A circuit-breaker truck needs a gate that lets the cubicle's earthing switch close only in test position, 1,500 a year, in dust and damp. It slides fore and aft on the tray floor, on two bushes 12 across, 6 high and 44 apart; from the front one's axis, a block whose side is 34 to the left has its rear face 10 behind in test position, and moves forward out of reach as the truck leaves. The switch's bar, 5 thick, lies 28 in front, and its tab, which ends 18 in front and starts 14 to the right, must be free to move 12 left in test position and be barred elsewhere; a spring 11.5 outside pushes the gate forward from the tray's wall 100 behind, 17 above the floor, with 9 N at 19 long and 3 N at 31, round a stud that reaches 17 from the wall.

The block itself holds the gate open, so the gate reads the truck's position without a linkage. An arm 14 wide reaches left and overlaps the block by 10.

In test position the gate's front edge stands 15.5 ahead of the front bush, 2.5 clear of the tab. Once the block leaves, the spring moves the gate 12 forward. It then stands beside the tab over 9.5 mm, with a gap of 1, and 0.5 short of the bar.

Two slots, 26 × 12.3, guide it on the bushes. Their ends stop it after 12 forward and leave 2 spare to the rear. The plate is 26 wide, so nearly 7 mm remains beside each slot.

It is laser cut from 5 mm S235, as thick as the bar that it stops and 1 less than the bushes, so it slides freely under their washers. The rear end is bent up as the spring's seat, 19 from the wall and 2 clear of the stud. Zinc plating protects it.

The part in CadQuery (millimetres):

```python
"""Earthing gate. In test position the sliding block holds it back. Anywhere else it stands beside the tab of the earthing switch's bar, and the switch can't be closed.

x runs to the right, y to the rear, z up. The front bush's axis is at x = 56, y = 292, and the tray floor at z = 7.
"""

import cadquery as cq

SHEET = 3
RACK_STROKE = 200
TRAY_BOTTOM = 4
TRAY_FLOOR = TRAY_BOTTOM + SHEET
SCREW_D = 20
NUT_Y = 32
NUT_L = 40
SLIDER_L = 30
SLIDER_Y = NUT_Y + NUT_L + RACK_STROKE
BAR_T = 5
BAR_STROKE = 12
BAR_BACK = SLIDER_Y - 8
BAR_FLOOR = TRAY_FLOOR + 0.1
GUIDE_BUSH = (8.2, 12, 6)
GATE_X, GATE_W, GATE_YS, GATE_STUD_YS, GATE_SPRING_Z = 56, 26, (BAR_BACK + BAR_STROKE + 0.5, 373), (292, 336), 24

(front, back), arm = GATE_YS, SLIDER_Y + SLIDER_L
top = BAR_FLOOR + BAR_T
arm_x = SCREW_D / 2 + 2

# folded sheet; the inside radius is one thickness
gate = (
    cq.Workplane("YZ", origin=(GATE_X, 0, 0))
    .polyline([
        (front, BAR_FLOOR),
        (back, BAR_FLOOR),
        (back, GATE_SPRING_Z + 12),
        (back - BAR_T, GATE_SPRING_Z + 12),
        (back - BAR_T, top),
        (front, top),
    ])
    .close()
    .extrude(GATE_W / 2, both=True)
    .edges(cq.selectors.NearestToPointSelector((GATE_X, back - BAR_T, top)))
    .fillet(BAR_T)
    .edges("|X").edges(">Y and <Z")
    .fillet(2 * BAR_T)
)

# arm towards the sliding block
gate = gate.union(
    cq.Workplane("XY", origin=(arm_x, arm, BAR_FLOOR))
    .box(GATE_X - arm_x, 14, BAR_T, centered=False)
    .edges("|Z")
    .fillet(2)
)

# slots for the guide bushes
gate = gate.cut(
    cq.Workplane("XY", origin=(0, 0, BAR_FLOOR))
    .pushPoints([(GATE_X, y + BAR_STROKE / 2 - 1) for y in GATE_STUD_YS])
    .slot2D(BAR_STROKE + 2 + GUIDE_BUSH[1], GUIDE_BUSH[1] + 0.3, 90)
    .extrude(BAR_T)
)

result = gate
```
